A camera cable slides through a tube, 25 mm across, that has to be held above a robot's elbow, level and with its axis 69 mm over a machined pad. The pad has two M8 threads for this, 59 mm apart, on a line square to the tube and centred under it. The tube runs on 256 mm beyond that line, where a snagged cable may pull its end in any direction with 50 N; it must be possible to slide and turn the tube when the camera is set up, and 1,500 robots a year need one each.

To let the tube slide and turn, I clamp it instead of fixing it: a 25 mm bore with a 2 mm slit up to the top, closed by one M5 screw 22 mm above the tube's axis. The screw passes through one cheek and threads into the other, so there is no nut to hold.

Foot, post and clamp are one piece of 6061-T6, milled from plate. The outline and the bore are cut from one side. The slit is too deep for a 2 mm cutter, so a saw cuts it from the top, in the set-up for the clamp screw's hole; the holes of the foot need one more. The piece is 18 mm thick along the tube and 36 mm wide, which leaves 5.5 mm of wall each side of the bore.

A 50 N pull up or down at 256 mm is 12.8 N m. The two walls beside the bore, 5.5 × 18 mm each, would see 22 MPa if they took all of it. At the foot both screws stand on the centreline, only 9 mm from the edge, so the pull asks about 1.5 kN of them together, little for two M8. The foot is 76 mm long, so that the screw heads clear the rounded root of the post.

The part in build123d (millimetres):

```python
"""Guide post. A slit clamp on a foot; the screw across the slit grips the guide tube.

The origin lies on the elbow's axis, with x along the tube and z up. The pad is at z = 198, its two threads are on the line x = 98,
and the tube's axis is at y = -58, z = 267.
"""

import math
from dataclasses import dataclass
from build123d import *

LEAD_IN = 0.5
PITCH = {3: 0.5, 4: 0.7, 5: 0.8, 6: 1, 8: 1.25, 10: 1.5, 12: 1.75, 16: 1.5, 20: 1.5, 25: 1.5, 45: 1.5}
CLEARANCE = {3: 3.4, 4: 4.5, 5: 5.5, 6: 6.6, 8: 9, 10: 11, 12: 13.5}
COUNTERBORE = {3: 6.5, 4: 8, 5: 10, 6: 11, 8: 15, 10: 18, 12: 20}


def sign(way):
    return -1 if way[0] == "-" else 1


def point(way, level, at=(0, 0)):
    a, b = at
    return Vector({"X": (level, a, b), "Y": (a, level, b), "Z": (a, b, level)}[way[-1]])


def spot(way, level, at=(0, 0), turn=0):
    """The place whose z points along way."""
    return Plane(point(way, level, at), point(way, 0, (1, 0)), point(way, sign(way))).location * Rot(0, 0, turn)


def polar(radius, angle, about=(0, 0)):
    return about[0] + radius * math.cos(math.radians(angle)), about[1] + radius * math.sin(math.radians(angle))


def grid(firsts, seconds):
    return tuple((a, b) for a in firsts for b in seconds)


def mirrored(circles):
    return [(-a, b, r) for a, b, r in reversed(circles)]


def outline(axis, level, circles, inset=0):
    """The face inside a belt laid anticlockwise round circles (a, b, radius); a negative radius is a hollow curve."""
    circles = [(a, b, r - inset) for a, b, r in circles]
    if len(circles) == 1:
        return Face(Wire.make_circle(circles[0][2], Plane(spot(axis, level, circles[0][:2]))))
    normals = [math.degrees(math.atan2(q[1] - p[1], q[0] - p[0]) - math.acos((p[2] - q[2]) / math.dist(p[:2], q[:2])))
               for p, q in zip(circles, circles[1:] + circles[:1])]

    def rim(circle, angle):
        return point(axis, level, polar(circle[2], angle, circle[:2]))

    edges = []
    for k, here in enumerate(circles):
        came, goes = normals[k - 1], normals[k]
        swept = (goes - came) % 360 - (360 if here[2] < 0 else 0)
        edges.append(Edge.make_three_point_arc(rim(here, came), rim(here, came + swept / 2), rim(here, goes)))
        edges.append(Edge.make_line(rim(here, goes), rim(circles[(k + 1) % len(circles)], goes)))
    return Face(Wire(edges))


def prism(axis, start, end, circles, draft=0, edge=0, inset=0):
    """An outline drawn out from start to end; it narrows by the draft, and edge rounds its far rim."""
    foot = outline(axis, start, circles, inset)
    if draft:
        top = outline(axis, end, circles, inset + abs(end - start) * math.tan(math.radians(draft)))
        solid = Solid.make_loft([foot.outer_wire(), top.outer_wire()], ruled=True)
    else:
        solid = Solid.extrude(foot, point(axis, end - start))
    if edge:
        solid = solid.fillet(edge, [e for e in solid.edges() if abs(e.center().dot(point(axis, 1)) - end) < 0.001])
    return solid


def half_section(points, radius=0):
    """A face of (r, z) corners, to be revolved about z."""
    face = Face(Wire.make_polygon([(r, 0, z) for r, z in points]))
    return face.fillet_2d(radius, [v for v in face.vertices() if v.X > 0]) if radius else face


@dataclass(frozen=True)
class Holes:
    """Like holes that go in against way. kind: drill, counterbore, ream or tap. sink: a counterbore (diameter, height) over the level."""
    way: str
    level: float
    points: tuple
    d: float
    depth: float
    kind: str = "drill"
    through: bool = False
    sink: tuple = ()
    fine: float = 0
    cone: float = 0.36  # of the drill's point, in radii

    @property
    def pitch(self):
        return self.fine or PITCH.get(self.d, 0)

    @property
    def drill(self):
        return {"tap": round(self.d - self.pitch + 0.01, 1), "ream": round(self.d - (0.2 if self.d <= 13 else 0.5), 1)}.get(self.kind, self.d)

    @property
    def drilled(self):
        return self.depth + (0 if self.through else {"tap": 2 * self.pitch, "ream": 1}.get(self.kind, 0))

    def section(self):
        r, core = self.d / 2, self.drill / 2
        top = [(0, self.sink[1]), (self.sink[0] / 2, self.sink[1]), (self.sink[0] / 2, 0)] if self.sink else [(0, 0)]
        flat = self.through or self.kind == "counterbore"
        tip = [(0, -self.depth)] if flat else [(core, -self.depth), (core, -self.drilled), (0, -self.drilled - self.cone * core)]
        return half_section(dict.fromkeys(top + [(r, 0), (r, -self.depth)] + tip))


@dataclass(frozen=True)
class Seat:
    """A stepped bore with a lead-in: steps of (diameter, down to level). cored: the hole that the casting brings."""
    way: str
    level: float
    points: tuple
    steps: tuple
    cored: float = 0
    lead_in: float = LEAD_IN

    def section(self):
        r = self.steps[0][0] / 2
        points, z = [(0, 0), (r + self.lead_in, 0)], -self.lead_in
        for d, level in self.steps:
            points += [(d / 2, z), (d / 2, z := -abs(level - self.level))]
        return half_section(dict.fromkeys(points + [(0, z)]))


@dataclass(frozen=True)
class Bolts:
    """Screws whose heads bear at level and look along way; grip is what they clamp. Cap screws are class 12.9."""
    way: str
    level: float
    points: tuple
    d: int
    length: float
    grip: float
    standard: str = "ISO4762"

    def clear(self, sunk=0):
        return Holes(self.way, self.level, self.points, CLEARANCE[self.d], self.grip, through=True, sink=(COUNTERBORE[self.d], sunk) if sunk else ())

    def tapped(self, through=0):
        depth = through or self.length - self.grip + 2 * PITCH[self.d]
        return Holes(self.way, self.level - sign(self.way) * self.grip, self.points, self.d, depth, "tap", bool(through))


def places(feature):
    return [spot(feature.way, feature.level, at) for at in feature.points]


def machine(*features):
    """Cuts holes and seats out of the part that is being built."""
    for feature in features:
        cutter = Solid.revolve(feature.section(), 360, Axis.Z)
        add([cutter.moved(place) for place in places(feature)], mode=Mode.SUBTRACT)


TOP_PAD_Z = 198
GUIDE_Y = -58
GUIDE_Z = 267
GUIDE_TUBE = (25, 2)
POST_X, POST_FOOT, POST_WIDE, POST_TOP, POST_SLIT = 98, (18, 76, 10), 36, 298, 2
POST_SIDE = [(POST_FOOT[1] / 2 - 1, TOP_PAD_Z + 1, 1), (POST_FOOT[1] / 2 - 1, TOP_PAD_Z + POST_FOOT[2] - 1, 1), (POST_WIDE / 2 + 4.5, TOP_PAD_Z + POST_FOOT[2] + 4.5, -4.5),
             (POST_WIDE / 2 - 3, POST_TOP - 3, 3)]
POST_OUTLINE = [(GUIDE_Y + y, z, r) for y, z, r in POST_SIDE + mirrored(POST_SIDE)]
POST_BOLTS = Bolts("+Z", TOP_PAD_Z + POST_FOOT[2], grid((POST_X,), (GUIDE_Y - 29.5, GUIDE_Y + 29.5)), 8, 20, POST_FOOT[2])
POST_CLAMP_BOLT = Bolts("-Y", GUIDE_Y - POST_WIDE / 2, ((POST_X, GUIDE_Z + 22),), 5, 35, (POST_WIDE + POST_SLIT) / 2)
POST_CLAMP_THREAD = POST_CLAMP_BOLT.tapped((POST_WIDE - POST_SLIT) / 2)
POST_BORE = Seat("+X", POST_X + POST_FOOT[0] / 2, ((GUIDE_Y, GUIDE_Z),), ((GUIDE_TUBE[0], POST_X - POST_FOOT[0] / 2),))

with BuildPart() as post:
    add(prism("X", POST_X - POST_FOOT[0] / 2, POST_BORE.level, POST_OUTLINE))
    with Locations((POST_X, GUIDE_Y, POST_TOP)):
        Box(POST_FOOT[0], POST_SLIT, 2 * (POST_TOP - GUIDE_Z), mode=Mode.SUBTRACT)
    machine(POST_BORE, POST_BOLTS.clear(), POST_CLAMP_BOLT.clear(), POST_CLAMP_THREAD)

result = post.part
```
